- Seals the joint between a keg coupler's beer tube and the fitting screwed onto it.
- Datum: the tube's end face, a flat ring from 17 to 20.3 mm across.
- Inside that ring, flush with it, lies a loose plastic retainer: a ring 13.7 mm inside and 16.5 mm outside, with three spokes. The washer must hold it down.
- The fitting's socket is 21.2 mm across at its floor, which stands 1.7 mm above the datum when tightened. Its passage is 6.5 mm.
- 3 bar of beer, alkaline cleaner, 0 to 60 °C.
- Replaced now and then by the user. 10,000 a year for new couplers.

A plain flat ring does both jobs. I make it 2 mm thick, so the 1.7 mm gap squeezes it by 0.3 mm, or 15%.

The outside is 20.4 mm. That covers the whole end face and leaves 0.4 mm all round in the socket, so the washer drops in flat and has room to spread.

The bore has to lie between the 6.5 mm passage and the retainer's 13.7 mm opening. At 11 mm it covers the whole of the retainer's ring, with 1.35 mm to spare all round, and stays well clear of the beer's way. It also leaves a web of 4.7 mm, stiff enough to handle and to cut cleanly.

The material is food-grade EPDM, which stands the cleaner. With one thickness and two round edges, it can be cut from sheet on a steel-rule die, with no mould to pay for.

The part in CadQuery (millimetres):

```python
"""Beer washer."""

import cadquery as cq

GASKET_D = 20.4
GASKET_T = 2
WASHER_BORE = 11

result = (
    cq.Workplane("XY")
    .circle(GASKET_D / 2)
    .circle(WASHER_BORE / 2)
    .extrude(GASKET_T)
)
```
